- Half of five mains sockets in a row; two of these, face to face on either side of a 0.8 mm copper rail, grip the plugs' pins.
- Datum: the rail's mid-plane and front edge, forward positive. The rail is 105 long and 8 deep.
- Rivets of 2 mm at 24 pitch, the middle one at mid-length, 3.5 behind the edge.
- Pins 2 thick and 4 wide arrive on the mid-plane through slots 2.4 high in a wall 17.6 ahead.
- Locating posts, 1.4 thick, end 13.1 ahead, 2.4 to 4.6 to each side of a pin's centre, and should sit in the socket's mouth.
- Free room: 2.8 to each side of the mid-plane; behind the edge, ribs about midway between the rivets leave only 1.05.
- One pin should pull out with 3.3 to 16.7 N, for years, at 10 A.
- 240,000 a year.

Springs that carry current point to phosphor bronze, here 0.6 mm thick and tinned. Five leaves, 7.2 mm wide, grow from one band, so five rivets place five sockets at once.

Each leaf steps outward, leans back in to a throat 12 mm ahead of the rail, then flares. Two leaves leave a 0.7 mm gap there, and a 2 mm pin moves each by 0.65 mm. At an estimated 16 N/mm that gives about 10 N a leaf, so a pin pulls out with 3.4 to 13 N for friction of 0.17 to 0.63. This is still to be tested. Bending at the leaf's root is 10.4 x 12 / 0.432 = 289 MPa, which hard bronze takes again and again.

The mouth opens to 2.9 mm, wider than the 2.4 mm slot, so a pin can't catch a leaf's end, and the posts fit inside it.

A progressive die makes it. The bends have a 1.2 mm inside radius, twice the thickness, and run across the grain so that they don't crack.

The part in FreeCAD (millimetres):

```python
"""Contact. Five leaves on one band. One is riveted to each side of a rail; a 2 mm pin spreads two leaves from a gap of 0.7, at 10 N each"""

import math

import FreeCAD as App
import Part
from FreeCAD import Vector

SHEET, BEND_R = 1.2, 1
OUTLETS, OUTLET_PITCH = 5, 24
OUTLET_XS = [(k - (OUTLETS - 1) / 2) * OUTLET_PITCH for k in range(OUTLETS)]
BOSS_DEPTH = 18
PIN_PITCH = 7
FLANGE_T = 2
WALL = 1.6
FLOOR = BOSS_DEPTH - FLANGE_T + WALL
TAB_T = 0.8
RAIL_L = 105
RAIL_W = 8
RAIL_R = 0.4
CONTACT_T, CONTACT_W, CONTACT_R = 0.6, 7.2, 1.2
BAND_Y = (TAB_T + CONTACT_T) / 2
CONTACT_LINE = [(BAND_Y, -RAIL_W), (BAND_Y, 1.2), (1.6, 3.8), (0.6, 12.4), (1.7, 14)]  # band, root, knee, throat and tip of a leaf
RIVET_HOLE = 2.1
RIVET_AT = 3.5
RIVETS = [(x, -RIVET_AT) for x in OUTLET_XS]


def folded(points, thickness=SHEET, radius=BEND_R):
    """The section of a sheet that is folded along a centre line."""
    points = [Vector(0, y, z) for y, z in points]
    directions = [(b - a).normalize() for a, b in zip(points, points[1:])]
    half = thickness / 2
    bend_r = radius + half

    # ends of the straight runs and middles of the bends, each with its direction
    stations = [(points[0], directions[0])]
    for p, d, e in zip(points[1:-1], directions, directions[1:]):
        angle = d.getAngle(e)
        setback = bend_r * math.tan(angle / 2)
        inward = (e - d).normalize()
        middle = p + inward * (bend_r / math.cos(angle / 2) - bend_r)
        stations += [(p - d * setback, d), (middle, (d + e).normalize()), (p + e * setback, e)]
    stations.append((points[-1], directions[-1]))

    left = [p + Vector(0, -d.z, d.y) * half for p, d in stations]
    right = [p - Vector(0, -d.z, d.y) * half for p, d in reversed(stations)]

    edges = []
    for side, end in ((left, right[0]), (right, left[0])):
        for i in range(0, len(side) - 2, 3):
            run_start, bend_start, bend_middle, bend_end = side[i:i + 4]
            edges.append(Part.LineSegment(run_start, bend_start).toShape())
            edges.append(Part.Arc(bend_start, bend_middle, bend_end).toShape())
        edges.append(Part.LineSegment(side[-2], side[-1]).toShape())
        edges.append(Part.LineSegment(side[-1], end).toShape())
    return Part.Face(Part.Wire(edges))


gap_w = OUTLET_PITCH - CONTACT_W
gaps = []
for k in range(OUTLETS + 1):
    x = (k - OUTLETS / 2) * OUTLET_PITCH
    gap = Part.makeBox(gap_w, 2 * PIN_PITCH, FLOOR, Vector(x - gap_w / 2, -PIN_PITCH, 0))
    corners = [e for e in gap.Edges if abs(e.Curve.Direction.y) > 0.9]
    gaps.append(gap.makeFillet(RAIL_R, corners))

rivet_holes = [
    Part.makeCylinder(RIVET_HOLE / 2, 2 * PIN_PITCH, Vector(x, -PIN_PITCH, z), Vector(0, 1, 0))
    for x, z in RIVETS
]

section = folded(CONTACT_LINE, CONTACT_T, CONTACT_R)
contact = section.translated(Vector(-RAIL_L / 2, 0, 0)).extrude(Vector(RAIL_L, 0, 0))
contact = contact.cut(gaps + rivet_holes)

result = contact
Part.show(result)
```
